A massage hand hangs between two pairs of links, and this pin joins them. All positions are from the pin's middle, and both halves are alike.

From 29 to 42 mm a force sensor ring with an 8 mm bore sits in the hand; the hand swings 20° each way, and the rings must feel the whole load. From 42.2 to 47.2 comes an aluminium link with a reamed 6 mm hole. It must not turn on the pin, and the two links' inner faces must stay 84.4 apart. From 47.4 to 53.4 a second link turns on the pin in a flanged polymer bush with a 6 mm bore; it has to be held on, and come off for service. A guard starts at 57 mm.

The hand presses with 30 N at most, and the outer links push with 35 N in all. Water and shampoo reach the ends. We need 40 a year.

The loads are small: 18 N from an outer link, about 8 mm from the shoulder, bends a 6 mm end with 7 MPa. Corrosion and fits matter more, so it is stainless 303 bright bar, turned at both ends and ground between them.

The middle is 7.96 mm across, free in the sensor rings. It ends in a shoulder at 42.2 mm on each side, and these two shoulders set the links' distance without spacers.

Next to each shoulder the pin is 6.02 mm, a light press fit in the inner link. It then tapers to 5.96 mm, so the link slides on freely before it grips, and the outer link's bush runs on the same smaller size.

A groove of 5 mm diameter at 53.5 mm takes a spring clip, which comes off sideways without a press. The pin ends at 55.7 mm, short of the guard.

The part in build123d (millimetres):

```python
"""Hand pin."""

import math
from build123d import *

def sin(degrees):
    return math.sin(math.radians(degrees))


def tan(degrees):
    return math.tan(math.radians(degrees))


def outline(corners):
    """A face through corners (x, y) or (x, y, radius)."""
    edges, count, ends = [], len(corners), []
    for k, corner in enumerate(corners):
        at, radius = Vector(*corner[:2]), corner[2] if len(corner) > 2 else 0
        back, on = ((Vector(*corners[(k + step) % count][:2]) - at).normalized() for step in (-1, 1))
        half = back.get_angle(on) / 2
        leg = radius / tan(half)
        ends.append((at + back * leg, at + (back + on).normalized() * (radius / sin(half) - radius), at + on * leg) if radius else (at, None, at))
    for k, (start, crown, end) in enumerate(ends):
        if crown is not None:
            edges.append(Edge.make_three_point_arc(start, crown, end))
        if (ends[(k + 1) % count][0] - end).length > 1e-6:
            edges.append(Edge.make_line(end, ends[(k + 1) % count][0]))
    face = Face(Wire(edges))
    return face if face.normal_at().Z > 0 else -face


def chamfered(profile):
    """The points of a lathe profile (r, z) or (r, z, chamfer), with the chamfers worked out."""
    points = []
    for k, corner in enumerate(profile):
        at = Vector(*corner[:2])
        ways = [(Vector(*profile[(k + step) % len(profile)][:2]) - at).normalized() * corner[2] for step in (-1, 1)] if len(corner) > 2 else [Vector()]
        points += [(round((at + way).X, 4), round((at + way).Y, 4)) for way in ways]
    return points


def lathe(profile):
    """The solid that a profile gives about z."""
    return Solid.revolve(Plane.XZ * outline(chamfered(profile)), 360, Axis.Z)


def only(part):
    return part.part.solid()


link_in, link_t, link_gap = 42.2, 5, 1.2
link_out = link_in + link_t + link_gap


def both_ends(upper):
    """The profile of a shaft that is alike at both ends, from the points of its upper half, which run from the axis outward and down."""
    return [*((c[0], -c[1], *c[2:]) for c in upper), *reversed(upper)]


clip_z = link_out + link_t + 0.1
pin_end = [(0, clip_z + 2.2), (2.98, clip_z + 2.2, 0.4), (2.98, clip_z + 0.8), (2.5, clip_z + 0.8), (2.5, clip_z), (2.98, clip_z), (2.98, link_in + link_t), (3.01, link_in + link_t - 0.6), (3.01, link_in)]
hand_pin_profile = both_ends([*pin_end, (3.98, link_in, 0.3)])
profile = hand_pin_profile

with BuildPart() as piece:
    add(lathe(profile))

result = only(piece)
```
